- Job: close the rear of a drone's camera ball and clamp the camera's plate.
- Datum: the ball's centre, z along the line of sight, x along the tilt axis.
- Ball: outside radius 54 mm, flats at x = ±33 mm, open behind z = −30 mm.
- Plate: 2 mm thick, its rear face at z = −26 mm. The camera's screw heads stand 2.5 mm behind it.
- Screws: two of 2.9 × 13 mm with 5.5 mm heads, at y = ±33 mm, through this part and the plate into the ball.
- Surroundings: the ball turns in a bowl of 54.7 mm radius, so nothing may stand out.
- Load: holds a 90 g camera in flight and landing.
- Light rain. 60 a year.

Two screws should do two jobs here: shut the ball and fix the camera. So the cap carries two posts, 8.6 mm across, that reach 4 mm into the ball and press on the plate at z = −26 mm.

Each post keeps 3 mm of material under the screw's head. With the 2 mm plate, a 13 mm screw then has 8 mm left to grip in the ball. The heads sit at the bottom of 6.2 mm wells, about 9 mm or more below the surface along the screw, so they can't touch the bowl.

The shell continues the ball's 54 mm radius and its flats, with a 1.6 mm wall. It starts at z = −30.1 mm. That 0.1 mm gap is meant to let the posts clamp the plate before the edges meet, while leaving little for rain to enter. The print alone can't ensure it: with 0.2 mm of error on the cap and as much on the ball, the edges can meet 0.3 mm too early and leave the plate loose. So each cap is screwed on over its plate before painting, and its edge is filed until a 0.1 mm feeler passes all round. Both edges are then masked from filler and paint.

I print it from PA12 powder, then fill and paint it. The posts and wells come with the shell, and 60 a year don't justify a mould.

The part in CadQuery (millimetres):

```python
"""Ball back."""

import cadquery as cq

BALL_R = 54
BALL_HALF = 33
BALL_WALL = 1.6
BALL_SPLIT = -30
CAMERA_BACK = -24
PLATE_SCREWS = 33
CAMERA_PLATE = 2
FAR = 100


def ball_body(depth=0.0):
    ball = cq.Workplane("XY").sphere(BALL_R - depth).rotate((0, 0, 0), (0, 0, 1), 90)
    return ball.intersect(cq.Workplane("XY").box(2 * (BALL_HALF - depth), 2 * FAR, 2 * FAR))


BACK_SEAT = CAMERA_BACK - CAMERA_PLATE - 3

screws = [(0, side * PLATE_SCREWS) for side in (-1, 1)]

front = (
    cq.Workplane("XY")
    .workplane(offset=BALL_SPLIT - 0.1)
    .box(2 * FAR, 2 * FAR, FAR, centered=(True, True, False))
)

# two posts press the camera plate home
posts = (
    cq.Workplane("XY")
    .workplane(offset=CAMERA_BACK - CAMERA_PLATE)
    .pushPoints(screws)
    .circle(4.3)
    .extrude(-30)
    .intersect(ball_body(BALL_WALL / 2))
)

seat = cq.Workplane("XY").workplane(offset=BACK_SEAT).pushPoints(screws)

result = (
    ball_body()
    .cut(front)
    .cut(ball_body(BALL_WALL))
    .union(posts)
    .cut(seat.circle(3.1).extrude(-30))
    .cut(seat.circle(1.6).extrude(15, both=True))
)
```
